Between the steel washer and the piston of an air cylinder sits a brittle ring magnet, 19.5 mm outside, 12 mm inside and 4 mm long, which trips position switches outside the barrel. The part wanted carries this magnet and passes the clamping force past it. From the washer's face, the piston's flat face lies at 5.5 mm. The piston has an O-ring gland there, 7.9 mm across at its mouth, which the part must close. A 5.98 mm rod spigot runs through the middle, the washer is 17 mm across, and the barrel is 20.03 mm. End-of-stroke blows of about 800 N go through the stack. The part must not divert the magnet's field. Annual quantity: 30,000.

The magnet must never be squeezed, so a hub takes the load in its place. The hub is 4.2 mm long for a 4 mm magnet, which leaves 0.2 mm of end play. Its 11.9 mm diameter centres the magnet with 0.05 mm a side. A flange, 1.3 mm thick and 18.5 mm across, backs the magnet and stays 0.8 mm clear of the barrel.

Aluminium 6061-T6 is non-magnetic and light. The hub's end face bears on the piston between 7.9 and 11.3 mm, about 51 mm², so an 800 N blow gives 16 MPa. The same face closes the O-ring's gland.

The 6.1 mm bore slips over the spigot, and a 0.3 mm chamfer at the washer's end leads it on. Hub, flange and bore are turned in one chucking, then the front face.

The part in build123d (millimetres):

```python
"""Spacer. Carries the magnet on its hub, and is the piston's stop on the rod."""

from build123d import *

LEAD_IN = 0.3
MAGNET_BORE = 12
MAGNET_T = 4
MAGNET_PLAY = 0.2  # the brittle ring is never clamped
SPACER_D, SPACER_BORE, SPACER_FLANGE = 18.5, 6.1, 1.3
SPACER_HUB, SPACER_HUB_D = MAGNET_T + MAGNET_PLAY, MAGNET_BORE - MAGNET_PLAY / 2


def section(points, blends=()):
    """A half section of (radius, z) points, to be revolved about Z; blends are (point, radius)."""
    with BuildSketch(Plane.XZ) as half:
        with BuildLine():
            Polyline(*points, close=True)
        make_face()
        for point, radius in blends:
            fillet(half.vertices().sort_by_distance((*point, 0))[0], radius)
    return half.sketch


height, rim, hub, hole = SPACER_FLANGE + SPACER_HUB, SPACER_D / 2, SPACER_HUB_D / 2, SPACER_BORE / 2
with BuildPart() as spacer:
    revolve(section([(hole + LEAD_IN, 0), (rim, 0), (rim, SPACER_FLANGE), (hub, SPACER_FLANGE), (hub, height - LEAD_IN),
                     (hub - LEAD_IN, height), (hole, height), (hole, LEAD_IN)]), Axis.Z)

result = spacer.part
```
